- Job: carries one corner of a floor-standing laboratory cabinet on a levelling foot.
- Datum: the point where the inner faces of two frame rails meet, at the level of their undersides. The rails are 45 mm wide steel tubes at right angles. Both butt against a corner post of the same width, whose open lower end is level with their undersides.
- The foot's M12 stud stands upright inside that corner, its axis 7 mm from one rail's inner face and 8 mm from the other's. It is screwed up or down to level the cabinet.
- An M12 lock nut, 10.8 mm high, tightens from below. Between rails and foot there are 26 mm for this part and the nut together.
- The part must stay inside the rails' outer faces.
- Load: up to 400 kg in all. On an uneven floor two feet may carry it, so 2 kN here.
- Indoors, with occasional wet cleaning.
- 80 a year.

The stud stands beside the tubes, not under them, so the part is a short bracket that must be welded to both rails. I use S235 plate, which welds to the frame without fuss, laser-cut and tapped M12.

A square of 84 mm centred on the stud laps the rails by 35 and 34 mm. That stops 10 mm or more short of their outer faces, which leaves a ledge for the weld along each rail; the post's open end offers none. Corners are rounded to 8 mm.

Thickness is 6 mm. If one rail alone took the 2 kN at 8 mm, the moment would be 16 N m. That rail ends at the post and backs only 49 mm of the plate's width, which has a section modulus of 49 x 6² / 6 = 294 mm³, so the stress is 54 MPa, well below the steel's yield point of 235 MPa. The thread is only 6 mm long, about three and a half turns, and the lock nut takes out its play. Plate and nut use 17 of the 26 mm. It is powder-coated together with the frame, with the thread plugged.

CAD program (OpenSCAD, mm):

```openscad
// Foot plate. Its origin lies on the stud's axis, level with the rails' undersides; z points up.

$fn = 96;

FOOT_PLATE = 6;
SIDE = 84;
CORNER_R = 8;
HOLE_D = 12;
eps = 0.01;

difference() {
    translate([0, 0, -FOOT_PLATE])
        linear_extrude(FOOT_PLATE)
            offset(r = CORNER_R)
                square(SIDE - 2 * CORNER_R, center = true);

    translate([0, 0, -FOOT_PLATE - eps])
        cylinder(d = HOLE_D, h = FOOT_PLATE + 2 * eps);
}
```
